Between a gripper's cylinder and its greased lever room stands a wall 6 mm thick. The piston rod passes through it. This part guides the rod there and keeps the air in.

Requirements, measured from the lever-room face of the wall towards the cylinder:
- Hole in the wall: 26 H7.
- Rod: 15.96 mm, hardened and ground, 42.8 mm stroke, closing in 0.3 s.
- Cylinder bore: 55 mm, up to 6.5 bar. Its air feed enters from the bore's wall at 28.5 mm and must stay open.
- A closing spring, 38.1 mm inside, stands on the wall's cylinder side at 6 mm and needs centring.
- The piston's front face comes as near as 37 mm.
- Some side load from the rod; -10 to 90 °C; grease at assembly.
- 300 a year.

A sliding rod with side load wants a bearing metal, so the gland is turned from phosphor bronze. Spigot, bore and both grooves come from one chucking, which keeps them concentric.

The spigot is 0.05 mm over the 26 mm hole and pressed in. Its flange sits on the cylinder side, so the air pushes it onto its seat. The flange is 37 across and 5 thick and centres the 38.1 mm spring.

The gland is 30 long, which guides the rod over more than 1.5 diameters and stops 7 mm short of the piston. Beyond the flange the body is only 27 across, leaving 14 mm to the bore all round for the spring and the air from the feed.

A groove 20.3 x 3.3 near the cylinder end takes the rod's O-ring of 2.5 mm cord. A second groove in the spigot, 23.6 across at the bottom, seals the press seat.

The model, in build123d:

```python
"""Rod gland. Its flange centres the spring."""

from build123d import *

PRESS = 0.05  # interference of the bronze bushes; the housing's hard coat adds 0.025
LEAD = 0.5  # lead-in chamfer
WELL_X = 32.5
FLOOR_X = 38.5
ROD_D = 16
GLAND_D, GLAND_L = 26, 30
GLAND_SPIGOT = FLOOR_X - WELL_X
GLAND_FLANGE_D, GLAND_FLANGE = 37, 5
GLAND_BODY_D = 27
GLAND_GROOVE_D, GLAND_GROOVE_W, GLAND_GROOVE_Z = 23.6, 2, 2
ROD_GROOVE_D, ROD_GROOVE_W, ROD_GROOVE_Z = 20.3, 3.3, 24
UP = (Align.CENTER, Align.CENTER, Align.MIN)


def ring_cut(inner_d, outer_d, z, width):
    """Takes a ring about the z axis out of a turned piece."""
    with BuildPart(mode=Mode.PRIVATE) as ring:
        with BuildSketch(Plane.XY.offset(z)):
            Circle(outer_d / 2)
            Circle(inner_d / 2, mode=Mode.SUBTRACT)
        extrude(amount=width)
    add(ring.part, mode=Mode.SUBTRACT)


def rims(part, *places):
    """The circular edges at the given (diameter, z)."""
    return [e for e in part.edges().filter_by(GeomType.CIRCLE) if any(abs(2 * e.radius - d) < 0.005 and abs(e.arc_center.Z - z) < 0.005 for d, z in places)]


with BuildPart() as gland:
    Cylinder((GLAND_D + PRESS) / 2, GLAND_SPIGOT, align=UP)
    with Locations((0, 0, GLAND_SPIGOT)):
        Cylinder(GLAND_FLANGE_D / 2, GLAND_FLANGE, align=UP)
        Cylinder(GLAND_BODY_D / 2, GLAND_L - GLAND_SPIGOT, align=UP)
    Hole(ROD_D / 2)
    chamfer(rims(gland, (GLAND_D + PRESS, 0), (ROD_D, 0), (ROD_D, GLAND_L), (GLAND_BODY_D, GLAND_L)), LEAD)
    ring_cut(GLAND_GROOVE_D, GLAND_FLANGE_D, GLAND_GROOVE_Z, GLAND_GROOVE_W)
    ring_cut(ROD_D / 2, ROD_GROOVE_D, ROD_GROOVE_Z, ROD_GROOVE_W)

result = gland.part
```
